Please design the band that closes the outer gap of a rotating joint against disinfectant mist and splashes.

Heights are from the joint's output face. A slit PTFE slide ring lies on the turning flange: its foot is 116 across and ends at 2.8, and above that it has a sleeve 113 across. The housing's flat mouth is at 7.2, and the housing is 116 across. The band fills the space between foot and mouth, outside the sleeve.

It must stand still with the housing, hold the slit ring closed and press it lightly on the flange, which turns at up to 180°/s. It should finish about flush with the housing. Nothing else holds it. Annual need: 9,000.

The band is seal and spring in one, so it has to be rubber: soft NBR, compression-moulded as an endless ring.

Its free bore is 112, on a sleeve of 113. That stretch of about 1% closes the slit ring and keeps the band in place. With a 1.5 mm wall the outside is 115 when free and about 116 when fitted, flush with the housing.

The gap is 7.2 − 2.8 = 4.4 mm high. I make the band 4.9 mm, so it is squeezed by 0.5 mm, a tenth of its height. That presses one edge on the housing and the other on the slide ring's foot. Rubber grips the housing better than PTFE grips the flange, so the sliding happens at the PTFE.

A 0.5 mm chamfer on the outer edge at the housing gives the squeezed rubber somewhere to go just where it would be pinched out over the housing's edge. It doesn't take all of it: the squeeze displaces 0.5 × 1.5 = 0.75 mm² of the section, and the chamfer has room for 0.5² / 2 = 0.125 mm². The other 0.625 mm², spread over the 4.4 mm height, thickens the wall by about 0.14 mm, so the band stands some 0.1 mm proud of the housing. That is still about flush.

The model, in FreeCAD:

```python
"""Large flat ring. Drawn free. It sits still on the housing's mouth, and presses the slide ring on the flange."""

import FreeCAD as App
import Part
from FreeCAD import Vector
from math import hypot

d, mouth, slide = 116, 7.2, 1.6
FLANGE_LIP = 1.2
BAND_T, BAND_SQUEEZE, BAND_SMALL = 1.5, 0.5, 1  # the flat ring


def corners(profile):
    """(radius, z) of a closed turned profile, given as (diameter, z) or (diameter, z, chamfer)."""
    out = []
    for before, here, after in zip(profile[-1:] + profile[:-1], profile, profile[1:] + profile[:1]):
        r, z = here[0] / 2, here[1]
        if len(here) == 2:
            out.append((r, z))
            continue
        for other in (before, after):
            dr, dz = other[0] / 2 - r, other[1] - z
            out.append((r + here[2] * dr / hypot(dr, dz), z + here[2] * dz / hypot(dr, dz)))
    return out


def half_section(profile):
    points = [Vector(r, 0, z) for r, z in corners(profile)]
    return Part.Face(Part.makePolygon(points + points[:1]))


def turned(profile):
    return half_section(profile).revolve(Vector(0, 0, 0), Vector(0, 0, 1), 360)


outer, foot, tip = d - BAND_SMALL, FLANGE_LIP + slide, mouth + BAND_SQUEEZE

result = turned([(outer - 2 * BAND_T, foot), (outer, foot), (outer, tip, BAND_SQUEEZE), (outer - 2 * BAND_T, tip)])
Part.show(result)
```
